In a pneumatic clamp, a hardened roller of 26 mm diameter and 10 mm width runs 80 mm along each aluminium body half, and this part gives it a track. Measure from the roller's axis when locked, tailward, and from the body's centre plane, outward. The roller covers 10.6 to 20.6 mm outward. At the locked end a steel pad also lands on the track, from −6 to 6 mm tailward and 6.2 to 10.4 mm outward; roller and pad together press with 16.7 kN. A sensor lug passes 2.5 mm beyond the running face, up to 6 mm outward, and starts 25 mm tailward. The pocket can be 22 mm deep from the centre plane and 6 mm thick. The two halves are mirror images. The track is greased for life; 3,000 are needed a year.

A roller line and a pad edge would both dent aluminium, so the track is O1 tool steel, laser-cut, hardened and ground. Both faces are ground because the same plate, turned over, serves the other half.

It is L-shaped. The head, 28 mm long, reaches to 0.25 mm from the centre plane and catches the pad. It ends 16.4 mm tailward of the locked roller, 8.6 mm before the sensor lug. From there on the plate is a strip 11.5 mm wide under the roller alone, and the lug passes beside it. The inner corner has R2.4, which keeps it from cracking in the quench.

At 4.8 mm thick, the plate spreads a line load over roughly 10 × 10 mm of aluminium. Even the whole 16.7 kN then gives about 170 MPa, well under the yield of a strong plate alloy. The 112 mm length runs past the roller at both ends, so the ends can be held in the pocket.

The model, in build123d:

```python
"""Wear plate. X runs tailward, with the locked roller's axis at X = -30.4; Y runs outward from the body's centre plane.
Z = 0 is the middle of the thickness."""

from build123d import *

FORK_W = 20.8
ROLLER_W = 10
ROLLER_PLAY = 0.2
ROLLER_PIN_L = FORK_W + 2 * (ROLLER_W + 2 * ROLLER_PLAY)
KEEPER_T = 1
TRACK_DEPTH = ROLLER_PIN_L / 2 + KEEPER_T + ROLLER_PLAY
PLATE_T = 4.8
PLATE_PLAY = 0.1
PLATE_SEAM_PLAY = 0.25
PLATE_FROM = -42
PLATE_TO = 70
PLATE_WINDOW = -14


def span(x0, x1, y0, y1, mode=Mode.ADD):
    """A rectangle between its limits."""
    with Locations((x0, y0)):
        Rectangle(x1 - x0, y1 - y0, align=Align.MIN, mode=mode)


def round_at(sketch, points, radius):
    """Rounds the corners of a sketch that lie nearest to the points."""
    fillet([sketch.vertices().sort_by_distance((*p, 0))[0] for p in points], radius)


def plate_outline():
    """The L seen square to its running face. Its head reaches nearly to the centre plane, and takes the steel pad."""
    with BuildSketch() as sketch:
        span(PLATE_FROM, PLATE_WINDOW, PLATE_SEAM_PLAY, TRACK_DEPTH - PLATE_PLAY)
        span(PLATE_FROM, PLATE_TO, FORK_W / 2, TRACK_DEPTH - PLATE_PLAY)
        round_at(sketch, [(PLATE_WINDOW, FORK_W / 2)], PLATE_T / 2)
    return sketch.sketch


with BuildPart() as plate:
    extrude(plate_outline(), PLATE_T / 2, both=True)

result = plate.part
```
